The vehicle's sheet-steel shell, about 15 kg, has to hang from the frame and carry the screws of the deck. You design the piece along each long side, 400 a year. Datum: the shell's inner face and its top edge, middle of the length; y inward, z down. The side is straight for 444 each way. A frame tube 30 wide runs from y = 43 to y = 73 with its top at z = 2, ending at x = ±430. A 10 mm aluminium deck lies on z = 0, with M5 screws from above at y = 15, x = ±100 and ±420; there is no reaching below to hold a nut. Screws that fix the shell's feet lie far below at y = 19, x = ±143, and are driven from above with the deck off. The hatch's frame starts at z = 28.

There are exactly 2 mm between deck and tube, so the piece is 2 mm DC01 sheet, lying between them. Weight on the deck's edge then goes straight through it into the tube.

It is an angle, laser-cut and folded once. The flat is 62 wide and covers 19 of the tube, enough to hang the shell on. The leg turns down 22 along the shell for spot welds, stops 6 above the hatch's frame, and stiffens the long top edge. At 870 the piece stays within the straight side and passes the deck's last screws.

Four 6.4 holes take M5 clinch nuts, pressed in from below, so the deck screws need no second hand. At y = 15 the nuts hang free beside the tube. Two 14 holes let a driver through to the feet's screws. The pattern is the same from either end, so one part serves both sides.

CAD program (build123d, mm):

```python
"""Shell flange. Lies between deck and deck rail; x runs inward, y downward."""

from build123d import *

WIDTH = 680
SHEET = 2
FOOT_X = 143
FOOT_Y = 319
DRIVER_HOLE = 14
FLANGE_L = 870
FLANGE_W = 62
FLANGE_DROP = 22
DECK_SCREW_X = (-420, -100, 100, 420)
DECK_SCREW_Y = 323
CLINCH_HOLE = {3: 4.2, 5: 6.4}
SIDE_Y = WIDTH / 2
SIDES = (-1, 1)


def angle_section(foot, leg, thickness):
    """A bent angle, inner radius of one thickness: the outer corner at the origin, the foot along +x, the leg along +y."""
    with BuildSketch() as angle:
        Polygon((0, 0), (foot, 0), (foot, thickness), (thickness, thickness), (thickness, leg), (0, leg), align=None)
        fillet(angle.vertices().sort_by_distance((thickness, thickness, 0))[0], thickness)
        fillet(angle.vertices().sort_by_distance((0, 0, 0))[0], 2 * thickness)
    return angle.sketch


FLANGE_HOLES = [([(SIDE_Y - SHEET - DECK_SCREW_Y, x) for x in DECK_SCREW_X], CLINCH_HOLE[5]), ([(SIDE_Y - SHEET - FOOT_Y, k * FOOT_X) for k in SIDES], DRIVER_HOLE)]

with BuildPart() as flange:
    extrude(angle_section(FLANGE_W, FLANGE_DROP, SHEET), amount=FLANGE_L / 2, both=True)
    with BuildSketch(Plane.XZ):
        for places, diameter in FLANGE_HOLES:  # for the deck's nuts, and over the feet's screws
            with Locations(*places):
                Circle(diameter / 2)
    extrude(amount=-SHEET, mode=Mode.SUBTRACT)

result = flange.part
```
